This fitting joins three 20 mm aluminium tubes at the rear foot of a drone's landing gear: skid, leg and crossbar. Their axes meet in one point, our datum.

- The skid runs straight through, fore and aft. It has a pilot hole for a 3.5 mm tapping screw on its outer side. A foam sleeve, 32 mm across, starts on it 23 mm behind the datum.
- The leg rises square to the skid, leaning inward 20° from upright. Its end stands on the skid, 10 mm from the datum. A 4.5 mm cross hole for an M4 bolt lies at 32 mm.
- The crossbar runs level and inward, square to the skid. It starts at 19 mm, with a like hole at 37 mm.

Both cross holes run parallel to the skid. The ground is 16 mm under the skid's axis.

A hard landing sends 190 N down the leg and pulls the crossbar with about 140 N. Mud, stubble and chemicals. 2,000 a year, and tubes must be replaceable.

Three tubes at odd angles suit a moulding; I use PA6-GF30, which shrugs off mud and knocks. The difficulty is getting three sockets out of one tool.

The mould opens along the skid. That bore, 40 mm long, is tightest in its middle at 20.12 mm and widens both ways, so two cores form it. The leg's socket takes one slide. A closed socket for the crossbar would take another, so I make it a half shell, open to one side, which the main pull releases. Turned round for the other foot, the same piece holds the bar from the opposite side.

The leg's end stands on the skid itself, so the leg's load passes from tube to tube; the plastic keeps them in line and carries the crossbar's pull. The leg sits 32 mm deep, the crossbar 27 mm. Walls are about 3.2 mm; 140 N on the crossbar's bolt presses the single wall with 140 / (4 × 3.2) = 11 MPa.

The barrel's radius of under 14 mm stays 2 mm off level ground. A hard landing may squeeze the foam sleeve by more than that, and then the barrel touches down too, on a wall of 3.7 mm. Cross holes are drilled in a jig, and bolts let any tube be changed.

The model, in CadQuery:

```python
"""Brace tee. The origin is the point where the tubes' axes meet; z runs up the leg, so it leans 20 degrees from upright, and y runs along the skid."""

import math
import cadquery as cq

CLEAR = {3: 3.4, 4: 4.5}
LEAD_IN = 0.5
MOULD_DRAFT = 1
BORE_DRAFT = 0.55
LEG_FIT = 20.12
LEG_SPLAY = 20
TEE_D, TEE_LONG, TEE_FLOOR, TEE_REACH, TEE_BOLT, BRACE_FLOOR, BRACE_REACH = 26.5, 40, 10, 42, 32, 19, 46
BRACE_BOLT = 37


def tan(degrees):
    return math.tan(math.radians(degrees))


def turned(plane, profile):
    """A solid of revolution about the plane's y axis from (radius, height) corners."""
    return cq.Workplane(plane).polyline(profile).close().revolve(360, (0, 0, 0), (0, 1, 0))


def waisted(d, half, angle):
    """A cored hole along y that widens both ways from y = 0."""
    wide = d / 2 + half * tan(angle)
    return turned("XY", [(0, -half), (wide, -half), (d / 2, 0), (wide, half), (0, half)])


def leg_bore(floor, mouth):
    """A drafted socket for a tube, from its floor up to its mouth."""
    r = LEG_FIT / 2 + (mouth - floor) * tan(BORE_DRAFT)
    return turned("XZ", [(0, floor), (LEG_FIT / 2, floor), (r, mouth - LEAD_IN), (r + LEAD_IN, mouth), (0, mouth)])


def brace_cradle():
    """Half a tube along z, on the -y side, open near the leg."""
    spread = 2 * TEE_D * tan(MOULD_DRAFT)
    outline = cq.Workplane("XZ").rect(2 * TEE_D, 2 * BRACE_REACH).extrude(TEE_D, taper=MOULD_DRAFT)
    opening = (
        cq.Workplane("XZ")
        .rect(LEG_FIT + 0.1, 2 * BRACE_FLOOR)
        .workplane(offset=TEE_D)
        .rect(LEG_FIT + 0.1 + spread, 2 * BRACE_FLOOR + spread)
        .loft()
    )
    return (
        cq.Workplane("XY")
        .circle(TEE_D / 2)
        .circle(LEG_FIT / 2)
        .extrude(BRACE_REACH)
        .intersect(outline)
        .cut(opening)
    )


r = TEE_D / 2
splay = math.radians(LEG_SPLAY)

tee = turned("XY", [(0, -TEE_LONG / 2), (r + 0.1, -TEE_LONG / 2), (r + 0.5, 0), (r + 0.1, TEE_LONG / 2), (0, TEE_LONG / 2)])
tee = tee.union(cq.Workplane("XY").circle(r).extrude(TEE_REACH))
tee = tee.union(brace_cradle().rotate((0, 0, 0), (0, 1, 0), LEG_SPLAY - 90))  # along the crossbar
tee = tee.cut(leg_bore(TEE_FLOOR / 2, TEE_REACH))  # the leg stands on the skid
tee = tee.cut(waisted(LEG_FIT, TEE_LONG / 2, BORE_DRAFT))

bolts = (
    cq.Workplane("XZ")
    .pushPoints([(0, TEE_BOLT), (-BRACE_BOLT * math.cos(splay), BRACE_BOLT * math.sin(splay))])
    .circle(CLEAR[4] / 2)
    .extrude(TEE_D, both=True)
)
skid_screw = (
    cq.Workplane(cq.Plane(origin=(0, 0, 0), xDir=(0, 1, 0), normal=(math.cos(splay), 0, -math.sin(splay))))
    .circle(3.7 / 2)
    .extrude(TEE_D)
)

result = tee.cut(bolts).cut(skid_screw)
```
